The fixed end of a pulling hydraulic cylinder needs an eye. The cylinder helps to lift a robot's arm and swings through about 22° on a level pin, many times an hour.

Datum: the pin's axis and the middle of the bearing.
- Bearing: sealed roller bearing 50 × 80 × 40 mm, fitted from the outer side.
- Spacer: a ring 60 mm across, between the bearing and the column's boss, whose face is 52 mm from the middle. It must not drop while the pin is being pushed in.
- Outer side: a cover disc begins 51 mm from the middle.
- Barrel: S355 tube, to be joined for good. Its shoulder, 92 mm across, stands 66 mm from the pin's axis; a spigot of 87.9 mm reaches 8 mm further in.

The pull is 56 kN at least and 71 kN at most in service, and 85 kN when the safety valve opens. The finish must stand splashing water. 400 a year.

The barrel is S355 and the joint is permanent, so the eye is S355 too and is welded on. It is turned as a thick disc about the pin's axis, then milled flat for the tube, and painted after welding.

The tube sets the size, not the stress. To seat a 92 mm shoulder 66 mm from the axis, the disc needs a radius of over 80 mm. I take 85, which leaves a flat 107 mm long. The width of 98 mm leaves 3 mm for the weld at the sides and clears boss and cover by 3 and 2 mm. At 85 kN the two sections beside the bearing see only about 10 MPa.

The weld is the weakest place. With legs of 3 mm its throat is 2.1 mm, and 85 kN put about 140 MPa on it, against about 240 MPa that a fillet in S355 may carry. Fatigue asks for more: between 56 and 71 kN the stress would swing by about 25 MPa, and a fillet's root endures only some 21 to 26 MPa. So the weld must climb 8 mm up the tube: the throat is then 2.8 mm, the stress at 85 kN 105 MPa, and the swing in service under 20 MPa.

A socket 88 mm across and 9 mm deep centres the tube, with 17 mm of metal left above the bearing. The bearing's bore is 79.97 mm, a press fit, open to the outer side and ending in a shoulder. Beyond it a 62 mm bore cradles the spacer until the pin is in.

The press fit is light, because it shrinks the outer ring's raceway too. A bore of 79.94 mm would grip by 0.06 mm and shrink the raceway by about 0.05 mm, and a bearing of normal clearance has only 0.03 to 0.06 mm to give, so the rollers might jam. At 79.97 mm the grip is 0.03 mm, and takes only about 0.025 mm of the clearance.

The model, in build123d:

```python
"""Rear eye."""

from typing import NamedTuple
from build123d import *

class Holes(NamedTuple):
    """Like holes in a face whose normal points out of the metal."""
    face: Plane
    points: list
    d: float
    depth: float
    pitch: float = 0          # of the thread, if they are tapped
    sink: tuple = (0, 0)      # counterbore: diameter, depth
    through: bool = False
    reamed: bool = False
    cone: float = 0           # diameter of a 90 degree countersink


class Seat(NamedTuple):
    """A round machined face: its diameter, the opening in it, and the height of its pilot bore, if it has one."""
    face: Plane
    d: float
    opening: float = 0
    wall: float = 0


def level(z, x=0, y=0, way=1):
    """A level face that looks up (1) or down (-1)."""
    return Plane((x, y, z), x_dir=(1, 0, 0), z_dir=(0, 0, way))


def side(y, x=0, z=0, way=1):
    """A face across the pin that looks to the column (1) or to the outer side (-1)."""
    return Plane((x, y, z), x_dir=(1, 0, 0), z_dir=(0, way, 0))


def flipped(face):
    return Plane(face.origin, x_dir=face.x_dir, z_dir=-face.z_dir)


CENTRE = [(0, 0)]
STOCK = 3                          # sets how high a facing cut reaches
PRESS = 0.03                       # interference of the bearing in its bore; more would use up its clearance
LEAD = 1                           # lead-in chamfer
RUN_OUT = 3                        # pitches drilled beyond a blind thread
EYE_BEARING = (50, 80, 40)
SPACER = (60, 32)
ROD_BEARING = (45, 75, 40)
REAR_EYE, ROD_EYE = (170, 98, 92, 66), (112, 50, 50, 100)     # diameter, width, and the neck's width and reach
BARREL_SPIGOT = (88, 8)


def turned(profile, on=Plane.XY, mode=Mode.ADD, arc=360, start=0, blend=None):
    """Revolves a profile of (radius, height) about the normal of a face. blend: {corner's number: radius}."""
    across = on.x_dir.rotate(Axis((0, 0, 0), on.z_dir), start)
    with BuildSketch(Plane(on.origin, x_dir=across, z_dir=across.cross(on.z_dir))) as half:
        with BuildLine():
            Polyline(*profile, close=True)
        make_face()
        for k, radius in (blend or {}).items():
            fillet(half.vertices().sort_by_distance((*profile[k], 0))[0], radius)
    revolve(half.sketch.faces(), Axis(on.origin, on.z_dir), arc, mode=mode)


def ring(bore, d, z0, z1, on=Plane.XY, mode=Mode.ADD):
    turned([(bore / 2, z0), (d / 2, z0), (d / 2, z1), (bore / 2, z1)], on, mode)


def drill(*groups):
    for h in groups:
        steps = [(h.d, h.depth), h.sink]
        if h.pitch and not h.through:
            steps.append((tap_drill(h), h.depth + RUN_OUT * h.pitch))
        for d, depth in steps:
            if d:
                with BuildSketch(h.face.offset(LEAD)) as pattern:
                    with Locations(*h.points):
                        Circle(d / 2)
                extrude(pattern.sketch, -depth - LEAD, mode=Mode.SUBTRACT, clean=False)
        for p in h.points if h.cone else ():
            countersink(Plane(h.face * Pos(*p)), h.cone)


def countersink(face, d):
    turned([(0, -d / 2), (d / 2 + LEAD, LEAD), (0, LEAD)], face, Mode.SUBTRACT)


def tap_drill(h):
    return round(h.d - h.pitch + 0.001, 1)


def machine(*seats):
    """Faces each seat, and bores its pilot with a lead-in."""
    for s in seats:
        r, top = s.d / 2, s.wall + 4 * STOCK
        mouth = [(r, s.wall - LEAD), (r + LEAD, s.wall), (r + LEAD, s.wall + LEAD), (0, s.wall + LEAD)] if s.wall else [(r, top), (0, top)]
        turned([(0, 0), (r, 0), *mouth], s.face, Mode.SUBTRACT)


def stepped(steps, z, lead=LEAD):
    """The outline of a shaft or bore from z through steps of (diameter, end), with a chamfer at both ends (negative in a bore)."""
    points = []
    for d, to in steps:
        points += [(d / 2, z), (d / 2, to)]
        z = to
    (r0, z0), (r1, z1) = points[0], points[-1]
    return [(r0 - lead, z0), (r0, z0 + abs(lead)), *points[1:-1], (r1, z1 - abs(lead)), (r1 - lead, z1)]


def eye_seat(size):
    _, d, width = ROD_BEARING if size is ROD_EYE else EYE_BEARING
    return Seat(side(width / 2, way=-1), d - PRESS, d - 8, (size[1] + width) / 2)


def bore_eye(size, to):
    ring(0, eye_seat(size).opening, -size[1], to, side(0), Mode.SUBTRACT)
    machine(eye_seat(size))


REAR_EYE_OUTSIDE = stepped([(REAR_EYE[0], REAR_EYE[1] / 2)], -REAR_EYE[1] / 2)
SPACER_NEST = (SPACER[0] + 2, EYE_BEARING[2] / 2 + 2, REAR_EYE[1] / 2)     # keeps the spacer in line until the pin is in
BARREL_SOCKET = Holes(level(REAR_EYE[3]), CENTRE, BARREL_SPIGOT[0], BARREL_SPIGOT[1] + 1)

with BuildPart() as eye:
    turned([(0, -REAR_EYE[1] / 2), *REAR_EYE_OUTSIDE, (0, REAR_EYE[1] / 2)], side(0))
    split(bisect_by=flipped(BARREL_SOCKET.face))
    bore_eye(REAR_EYE, SPACER_NEST[1])
    ring(0, *SPACER_NEST, side(0), Mode.SUBTRACT)
    drill(BARREL_SOCKET)

result = eye.part
```
